Please design the toothed wheel that keeps a hand winch's brake from running back. All sizes are from its axis. It sits on a shaft with a square neck, 9.7 mm across flats, 12.8 mm over its rounded corners and 4.5 mm long, under a 20 mm head. On its other face a friction ring, 50 mm outside and 32 mm inside, presses with 1,600 N and slips against it. A pawl 6 mm wide, pivoted 33 mm across and 20 mm up, reaches in to a radius of 25.6 mm and stops the wheel with a flat, radial face. The torque is up to 11.5 N·m. The wheel may turn back no more than 35 degrees before it is caught. Screw bosses limit it to a radius of 30 mm. Salt water gets in. We need 12,000 a year.

This wheel is both a ratchet and a brake face, so it needs teeth and a flat, smooth, rustproof side. I blank it from 4.76 mm 316 stainless in one compound stroke, then tumble and passivate it.

Twelve teeth catch every 30 degrees. Their roots lie at 25.5 mm, just outside the friction ring, so the ring runs on unbroken steel. The locking faces are radial to meet the pawl squarely, and the backs slope so that it can ride over. All tooth corners are rounded 0.8 mm for the die; that leaves 1.8 mm of flat face and a tip radius of 28.9 mm, inside the bosses. At 27 mm the pawl pushes with about 420 N.

The square hole is 10 mm with 1 mm corners, which clears the neck's rounded ones. The plate is thicker than the neck is long, so the shaft's head clamps the plate and not its own neck.

CAD program (FreeCAD, mm):

```python
"""Ratchet plate."""

from math import cos, radians, sin

import FreeCAD as App
import Part
from FreeCAD import Vector

PLATE_T = 4.76
RATCHET_R, RATCHET_ROOT, RATCHET_TEETH, TOOTH_R = 29.5, 25.5, 12, 0.8
SQUARE_HOLE = 10
SQUARE_R = 1


def polar(r, angle):
    return Vector(r * cos(radians(angle)), r * sin(radians(angle)), 0)


def upright_edges(shape):
    return [e for e in shape.Edges if e.BoundBox.ZLength > PLATE_T / 2]


step = 360 / RATCHET_TEETH
outline = [polar(r, k * step) for k in range(RATCHET_TEETH) for r in (RATCHET_R, RATCHET_ROOT)]

square = Part.makeBox(
    SQUARE_HOLE, SQUARE_HOLE, PLATE_T, Vector(-SQUARE_HOLE / 2, -SQUARE_HOLE / 2, 0)
)
square = square.makeFillet(SQUARE_R, upright_edges(square))

plate = Part.Face(Part.makePolygon(outline + outline[:1])).extrude(Vector(0, 0, PLATE_T))
plate = plate.makeFillet(TOOTH_R, upright_edges(plate))
plate = plate.cut(square)

result = plate
Part.show(result)
```
